- Job: keep hard epoxy, poured later, from gripping two bare power chips and the thin copper links soldered on them.
- Datum: x and y from the relay's centre, z from the ceramic plate's top face. Copper pads on it are 0.3 mm thick.
- Chips: x 1.2 to 8.2, y −6.6 to 12.2.
- Links: x −9.5 to 7.5, within the chips' length, with tops at z = 2.0.
- Pins: three, 1 mm thick, stand on the copper at (x, y) = (−4.5, 1.5), (−4.5, 11.3) and (−8.5, 1.8). They rise through the coat to z = 5.3 and are later soldered to the circuit board, so their upper ends must stay clean.
- Terminal feet start at x = 9.9 and x = −9.9. Epoxy must hold them, though touching an inner edge by up to 1 mm is allowed.
- A circuit board is fitted later, with its underside at z = 2.97. Epoxy must flow beneath it.
- The stage is open from above, with no walls around it at this point.
- Up to 150 V between neighbouring copper; chips at about 100 °C.

With no walls to hold a liquid, the coat has to stand by itself. I use a thixotropic silicone gel, dosed as a mound and cured before anything else goes on. Such a gel won't run under the arched links by itself and would shut in air there. So it is first dosed along one side of each link until it comes out at the other, and the mound is then laid over the top. It stays soft, so the epoxy above has no rigid hold on chips or links, and it insulates the gaps between them.

The mound is 20 × 20.6 mm at its foot, centred at (−0.5, 3), with sides leaning in by 10°. At chip height it still reaches at least 0.4 mm past the chips, at their corners. It stops at x = 9.5, short of one terminal's foot, and laps the other by 0.6 mm, because the links end so close to it.

Its top is at z = 2.47. That covers the links by nearly 0.5 mm and leaves 0.5 mm under the board for epoxy. About 0.7 cm³ is needed. Gel swells much more than epoxy when warm, so the epoxy should be cured hot, with the gel at its largest.

The part in FreeCAD (millimetres):

```python
"""Gel. A soft coat that buries the chips and both kinds of link, so that the epoxy has no hold on them.

z = 0 is the back of the metal plate under the ceramic, 3.43 mm below the ceramic's top face.
"""

import math
import FreeCAD as App
import Part
from FreeCAD import Vector

LOAD_X = 14.4
ROW_Y = 22.1
LOAD_W, LOAD_T, LOAD_LEG, LOAD_TOE = 9, 1.5, 6.2, 14.2
PLATE_T = 2.5
CERAMIC_W, CERAMIC_L, CERAMIC_T, CERAMIC_Y, BARE_RIM = 40, 24, 0.63, 3.5, 1.1
COPPER_T, COPPER_R, SOURCE_W, DRAIN_W, GATE_PAD_W, GATE_PAD_L = 0.3, 0.5, 12, 18.3, 5.5, 2.8
COPPER_W, COPPER_L = CERAMIC_W - 2 * BARE_RIM, CERAMIC_L - 2 * BARE_RIM
COPPER_Z = PLATE_T + CERAMIC_T + 2 * COPPER_T
DIE_W, DIE_L, DIE_T, DIE_X, DIE_Y = 7, 9, 0.25, 4.7, (-2.1, 7.7)
LINK_Y, GATE_Y = [y - 1 for y in DIE_Y], [y + 3.6 for y in DIE_Y]
LINK_W, LINK_T, LINK_R, ARCH = 6, 0.5, 0.6, 1.2
GATE_LINK_W, GATE_LINK_T, GATE_LINK_R = 0.8, 0.15, 0.3
PIN_D, PIN_H, PIN_POINT, PIN_HEAD_D, PIN_HEAD_T = 1, 5, 0.6, 2.2, 0.4
GATE_PINS, SOURCE_PIN = [(-4.5, y) for y in GATE_Y], (-8.5, 1.8)
GEL_W = 20
GEL_L = 20.6
GEL_R = 2
GEL_AT = (-0.5, 3)
GEL_Z = 5.9
LINK_PATH = [(y, z + LINK_T / 2) for y, z in
             [(-7.5, DIE_T), (-2, DIE_T), (-1.05, ARCH), (5.9, ARCH), (7.1, 0), (9.5, 0)]]
GATE_LINK_PATH = [(y, z + GATE_LINK_T / 2) for y, z in
                  [(-2.8, DIE_T), (-1.8, DIE_T), (-0.85, ARCH), (-0.3, ARCH), (0.9, 0), (3.2, 0)]]
SOURCE_AT = Vector((SOURCE_W - COPPER_W) / 2, CERAMIC_Y, COPPER_Z - COPPER_T)
DRAIN_AT = Vector((COPPER_W - DRAIN_W) / 2, CERAMIC_Y, COPPER_Z - COPPER_T)
DIE_AT = [Vector(DIE_X, y, COPPER_Z) for y in DIE_Y]
GATE_PAD_AT = [Vector((SOURCE_W - DRAIN_W) / 2, y, COPPER_Z - COPPER_T) for y in GATE_Y]
LINK_AT = [Vector(0, y, COPPER_Z) for y in LINK_Y]
GATE_LINK_AT = [Vector(0, y, COPPER_Z) for y in GATE_Y]
PIN_AT = [Vector(x, y, COPPER_Z) for x, y in (*GATE_PINS, SOURCE_PIN)]


def rounded_rectangle(width, length, radius):
    x, y = width / 2, length / 2
    cx, cy = x - radius, y - radius
    up = Vector(0, 0, 1)
    return Part.Wire([
        Part.makeCircle(radius, Vector(cx, cy, 0), up, 0, 90),
        Part.makeLine(Vector(cx, y, 0), Vector(-cx, y, 0)),
        Part.makeCircle(radius, Vector(-cx, cy, 0), up, 90, 180),
        Part.makeLine(Vector(-x, cy, 0), Vector(-x, -cy, 0)),
        Part.makeCircle(radius, Vector(-cx, -cy, 0), up, 180, 270),
        Part.makeLine(Vector(-cx, -y, 0), Vector(cx, -y, 0)),
        Part.makeCircle(radius, Vector(cx, -cy, 0), up, 270, 360),
        Part.makeLine(Vector(x, -cy, 0), Vector(x, cy, 0)),
    ])


def bent_strip(path, width, thick, radius):
    """The path's first leg runs along y; the finished strip is turned to run along x."""
    points = [Vector(0, y, z) for y, z in path]
    bend = radius + thick / 2
    edges = []
    start = points[0]
    for before, corner, after in zip(points, points[1:], points[2:]):
        back = (before - corner).normalize()
        ahead = (after - corner).normalize()
        inward = (back + ahead).normalize()
        half = back.getAngle(ahead) / 2
        bend_start = corner + back * (bend / math.tan(half))
        bend_middle = corner + inward * (bend / math.sin(half) - bend)
        bend_end = corner + ahead * (bend / math.tan(half))
        edges.append(Part.LineSegment(start, bend_start).toShape())
        edges.append(Part.Arc(bend_start, bend_middle, bend_end).toShape())
        start = bend_end
    edges.append(Part.LineSegment(start, points[-1]).toShape())
    w, t = width / 2, thick / 2
    section = Part.makePolygon([points[0] + Vector(x, 0, z)
                                for x, z in [(-w, -t), (w, -t), (w, t), (-w, t), (-w, -t)]])
    strip = Part.Wire(edges).makePipeShell([section], True, False)
    return strip.rotated(Vector(0, 0, 0), Vector(0, 0, 1), 90)


def flat(width, length, radius, thick):
    return Part.Face(rounded_rectangle(width, length, radius)).extrude(Vector(0, 0, thick))


def make_source_pad():
    return flat(SOURCE_W, COPPER_L, COPPER_R, COPPER_T)


def make_drain_pad():
    return flat(DRAIN_W, COPPER_L, COPPER_R, COPPER_T)


def make_gate_pad():
    return flat(GATE_PAD_W, GATE_PAD_L, COPPER_R, COPPER_T)


def make_mosfet():
    """Bare die: drain on the back; the source, and the gate in one corner, are solderable on top."""
    return Part.makeBox(DIE_W, DIE_L, DIE_T, Vector(-DIE_W / 2, -DIE_L / 2, 0))


def make_source_link():
    return bent_strip(LINK_PATH, LINK_W, LINK_T, LINK_R)


def make_gate_link():
    return bent_strip(GATE_LINK_PATH, GATE_LINK_W, GATE_LINK_T, GATE_LINK_R)


def pin_profile():
    r, head_r = PIN_D / 2, PIN_HEAD_D / 2
    return [(0, 0), (head_r, 0), (head_r, PIN_HEAD_T), (r, PIN_HEAD_T), (r, PIN_H - PIN_POINT), (0.55 * r, PIN_H), (0, PIN_H)]


def make_signal_pin():
    """It stands on its head for soldering, and its point finds the board's hole."""
    points = [Vector(x, 0, z) for x, z in pin_profile()]
    profile = Part.Face(Part.makePolygon(points + points[:1]))
    return profile.revolve(Vector(0, 0, 0), Vector(0, 0, 1), 360)


def make_load_foot():
    """The soldered foot of the left load terminal, which reaches into the gel's edge."""
    return Part.makeBox(LOAD_W, LOAD_TOE - LOAD_LEG, LOAD_T,
                        Vector(-LOAD_X - LOAD_W / 2, ROW_Y - LOAD_TOE, COPPER_Z))


def buried_parts():
    """All that the gel flows around."""
    return [make_source_pad().translated(SOURCE_AT), make_drain_pad().translated(DRAIN_AT),
            *[make_gate_pad().translated(at) for at in GATE_PAD_AT],
            *[make_mosfet().translated(at) for at in DIE_AT],
            *[make_source_link().translated(at) for at in LINK_AT],
            *[make_gate_link().translated(at) for at in GATE_LINK_AT],
            *[make_signal_pin().translated(at) for at in PIN_AT],
            make_load_foot()]


def gel_mound():
    bottom_z = COPPER_Z - COPPER_T
    inset = (GEL_Z - bottom_z) * math.tan(math.radians(10))
    bottom = rounded_rectangle(GEL_W, GEL_L, GEL_R)
    top = rounded_rectangle(GEL_W - 2 * inset, GEL_L - 2 * inset, GEL_R - inset)
    return Part.makeLoft([bottom.translated(Vector(*GEL_AT, bottom_z)),
                          top.translated(Vector(*GEL_AT, GEL_Z))], True, True)


gel = gel_mound()
for part in buried_parts():
    gel = gel.cut(part)

result = gel.removeSplitter()
Part.show(result)
```
